- Carries the rotor of a joint motor in a walking exoskeleton and drives a toothed belt.
- Positions along the axis count from the outer face of the belt-side bearing, toward the motor.
- Two ball bearings, 10 x 19 x 5, inner ring 12.9 mm outside: at 0 to 5 and 29 to 34 mm.
- Rotor ring, bore 40 mm, to be bonded: 5 to 27 mm.
- Belt pulley, bore 10 mm, with an M4 set screw: belt's middle at -7.5 mm.
- Brake hub, bore 8 mm with a flat 3.04 mm from the axis: 36 to 44 mm.
- Encoder magnet, 6 mm across, on the end face at 48.5 mm.
- Peak torque 3.5 N m, which is a belt pull of 147 N; up to 4,200 rpm, both ways.
- Dry, inside a closed housing.
- 400 a year.

The rotor's bore is four times the bearing's, so the shaft is mostly drum. In steel that drum would add inertia the motor must reverse at every step, so it is 7075-T6, turned from bar at both ends.

The belt pulls 10 mm outside the bearing's middle: 147 N × 10 mm on a 10 mm journal is 15 MPa, and the torque adds 18 MPa of shear, before pretension, so aluminium is strong enough.

The drum is 39.96 mm, which leaves 0.04 mm for the adhesive, and a 42 mm collar stops the rotor at 27 mm. The journals are 10.01 mm for a press fit. Beside them the shaft steps to 12.4 mm, so it bears on the inner rings and clears the outer ones. The pulley's end is 9.98 mm, so that bearing and pulley slide over it. Two flats, about 1 mm deep, are milled last: one for the set screw, one to drive the brake.

The model, in CadQuery:

```python
"""Motor shaft. z runs along the axis, from the belt toward the motor; the outer face of the belt-side bearing lies at z = -26.5."""

import cadquery as cq

LEAD_IN, SLIP = 0.4, 0.04  # chamfer of a seat; play of a pilot or a bonded seat
ROTOR_BORE = 40
LONG_STACK = 18
STACK_Z = -19.5
BEARING_ID = 10
BEARING_W = 5
JOURNAL = 10.01
FRONT_BEARING_Z, REAR_BEARING_Z = -26.5, 2.5
SHAFT_Z, BRAKE_SHAFT, FLAT = (-39, 22), 8, 1
CAP_H = 8.5
PULLEY_Z = (-38.5, -28.5)


def motor_shaft_profile():
    (start, end), journal, nose, drum, c = SHAFT_Z, JOURNAL / 2, BRAKE_SHAFT / 2 - SLIP / 2, (ROTOR_BORE - SLIP) / 2, LEAD_IN
    front, collar = FRONT_BEARING_Z + BEARING_W, STACK_Z + LONG_STACK + 2
    stub, step = (BEARING_ID - SLIP / 2) / 2, FRONT_BEARING_Z - 1  # the pulley slides on
    return [(0, start), (stub - c, start), (stub, start + c), (stub, step - c), (journal, step), (journal, front), (6.2, front), (6.2, front + 1),
            (drum - c, front + 1), (drum, front + 1 + c), (drum, collar), (21, collar), (21, collar + 1),
            (6.2, collar + 1), (6.2, REAR_BEARING_Z), (journal, REAR_BEARING_Z), (journal, CAP_H - c), (journal - c, CAP_H), (nose, CAP_H), (nose, end - c),
            (nose - c, end), (0, end)]


def shaft_flats():
    """Height over the axis, from, to: for the pulley's set screw and for the brake's hub."""
    return [(BEARING_ID / 2 - FLAT, SHAFT_Z[0], PULLEY_Z[1] - 1), (BRAKE_SHAFT / 2 - FLAT, CAP_H + 0.5, SHAFT_Z[1])]


shaft = cq.Workplane("XZ").polyline(motor_shaft_profile()).close().revolve(360, (0, 0, 0), (0, 1, 0))
for y, z0, z1 in shaft_flats():
    shaft = shaft.cut(cq.Workplane("XY", origin=(-9, y, z0)).box(18, 9 - y, z1 - z0, centered=False))

result = shaft
```
